A folding solar wing on an outdoor cabinet needs its upper skin, 200 a year. Datum: the hinge axis; x toward the tip, y along the axis, z up.

- A solar laminate lies flush in the top: egg-shaped, x = 12 to 870, 372 mm wide about y = 75, 2 mm thick. Its junction box, 20 mm in diameter, hangs down at x = 90, y = 75.
- An aluminium spine, 70 mm wide about y = 0, carries the skin. Its top is at z = 30.
- Two aluminium ribs, 15 mm wide at x = 230 and 520, run from the spine's side to y = 235 and carry the skin's wide side. Their tops are at z = 30 too.
- The hinge's hub, 65.6 mm wide, enters at the root up to z = 27.9.
- Two M5 screws with 8.5 mm heads enter the spine from -y at x = 35 and 70, z = 22.5.
- A flat back closes the underside, its lower face at z = 13. A foam strip, 8 mm wide under most of the laminate's edge, ties it to the skin.

To clear the ground when folded, 0.891x + 0.454y must stay below 840. Expect sun, frost and wind pressure of 245 Pa.

A shallow dish nearly 900 mm long, at this volume, suits vacuum forming, and ASA stands the sun. The wall is 2.7 mm.

The outline, 884 × 396 mm, follows the laminate with a narrow rim, but at the root's -y corner it reaches some 70 mm beyond it to cover the spine. Its lowest point when folded comes to 828 of the allowed 840. The skirt reaches down to z = 13, so it hides the back's edge, and leans in by 1 mm over its height to leave the tool. A 5 mm radius rounds the rim.

The laminate lies in a recess 2 mm deep with 1.5 mm of room round it. The recess's sides slope at 30°, which the hot sheet can follow. Under its floor, 1.5 mm remain above the spine and ribs for foam tape, which lets the plastic grow along the metal.

Frost sets the room round the laminate. ASA shrinks about 0.08 mm per metre and kelvin more than the glass-fibre laminate: from 20 to -20 °C that is 1.4 mm at each end. With only 0.3 mm of room, the slopes would lift the laminate's edge. The junction box, 350 mm from the laminate's middle, shifts 1.1 mm. A 22 mm hole would give it 1 mm, so the hole is 24 mm and gives it 2 mm.

The rest is routed: a 66.4 mm notch for the hub, a 24 mm hole for the junction box, and two 10 mm holes in the skirt for screws and key.

The part in CadQuery (millimetres):

```python
"""Left wing tray."""

import itertools
import math
import cadquery as cq

Y = cq.Vector(0, 1, 0)
Z = cq.Vector(0, 0, 1)
SIDES = (-1, 1)


def tan(degrees):
    return math.tan(math.radians(degrees))


TAPE_T = 1.5  # foam tape lets plastic slide on the metal that it is bonded to
ACCESS_D = 10
WING_MID = -75  # the right wing's centre line, along the hinge; the mirror at the end brings it to y = 75
WING_UNDER, WING_WALL, WING_DRAFT, WING_EDGE, RECESS_SLOPE = 13, 2.7, 1, 5, 30
WING_OUTLINE = [(0, -10), (13, -62), (58, -119), (149, -167), (260, -193), (380, -198), (540, -184), (681, -152), (812, -96), (868, -45), (884, 0),
                (868, 45), (812, 96), (681, 152), (540, 184), (380, 198), (260, 195), (130, 180), (60, 166), (24, 157), (6, 147), (0, 130)]
LAMINATE_OUTLINE = [(12, 0), (23, 54), (61, 104), (150, 154), (260, 181), (380, 186), (540, 172), (680, 139), (810, 82), (857, 39), (870, 0)]
LAMINATE_T, BACK_T = 2, 2
SPINE_W = 70
SPINE_H = 15
SPINE_WALL = 2
SPINE_Z = WING_UNDER + BACK_T + SPINE_H / 2
RECESS_Z = SPINE_Z + SPINE_H / 2 + TAPE_T + WING_WALL
WING_TOP = RECESS_Z + LAMINATE_T
TONGUE_SCREW_X = (35, 70)
HUB_W = 65.6


def chord_lengths(points):
    """The distance along the points, from the first to each of them."""
    return [0.0, *itertools.accumulate((b - a).Length for a, b in zip(points, points[1:]))]


def curve(points, start, end):
    """A fair curve through points, with its directions at both ends."""
    return cq.Edge.makeSpline(points, tangents=[start, end], parameters=chord_lengths(points), scale=False)


TONGUE_HALF = SPINE_H / 2 - SPINE_WALL - 0.1


def left_of(outline, start, end, distance):
    line = curve(outline, start, end)
    ways = [start, *(line.tangentAt(d, mode="parameter") for d in chord_lengths(outline)[1:-1]), end]
    return curve([p + Z.cross(w) * distance for p, w in zip(outline, ways)], start, end)


def wing_plan(inset, z):
    edge = left_of([cq.Vector(x, y + WING_MID, z) for x, y in WING_OUTLINE], Y * -1, Y * -1, inset)
    return cq.Wire.assembleEdges([edge, cq.Edge.makeLine(edge.endPoint(), edge.startPoint())])


def laminate_plan(margin, z, middle=0):
    halves = [left_of([cq.Vector(x, middle + s * y, z) for x, y in LAMINATE_OUTLINE], Y * s, Y * -s, s * margin) for s in SIDES]
    return cq.Wire.assembleEdges(halves)


def wing_body(inset, bottom):
    """A drafted skirt, a rounded rim and a recess in which the laminate lies flush."""
    taper = WING_DRAFT / (WING_TOP - WING_UNDER)
    skirt = cq.Solid.makeLoft([wing_plan(inset + (z - WING_UNDER) * taper, z) for z in (bottom, WING_TOP - inset)], True)
    body = cq.Workplane(obj=skirt).faces(">Z").edges().fillet(WING_EDGE - inset)
    margin = 1.5 + inset * tan(RECESS_SLOPE / 2)  # room for the tray to shrink round the laminate in frost
    recess = [laminate_plan(margin + rise / tan(RECESS_SLOPE), RECESS_Z - inset + rise, WING_MID) for rise in (0, LAMINATE_T + 0.5)]
    return body.cut(cq.Workplane(obj=cq.Solid.makeLoft(recess, True)))


HUB_NOTCH, NOTCH_TOP, JUNCTION_AT, JUNCTION_HOLE = HUB_W / 2 + 0.4, SPINE_Z + TONGUE_HALF + 0.3, (90, WING_MID), 24


def make_right_wing_tray():
    notch = cq.Workplane("XY", origin=(-2, 0, 0)).box(10, 2 * HUB_NOTCH, NOTCH_TOP, centered=(False, True, False))
    junction = (
        cq.Workplane("XY", origin=(0, 0, WING_UNDER))
        .pushPoints([JUNCTION_AT])
        .circle(JUNCTION_HOLE / 2)
        .extrude(WING_TOP + 1 - WING_UNDER)
    )
    access = (
        cq.Workplane("XZ", origin=(0, SPINE_W, 0))
        .pushPoints([(x, SPINE_Z) for x in TONGUE_SCREW_X])
        .circle(ACCESS_D / 2)
        .extrude(-40)
    )
    return (
        wing_body(0, WING_UNDER)
        .cut(wing_body(WING_WALL, WING_UNDER - 2))
        .cut(notch)
        .cut(junction)
        .cut(access)
    )


result = make_right_wing_tray().mirror("XZ")
```
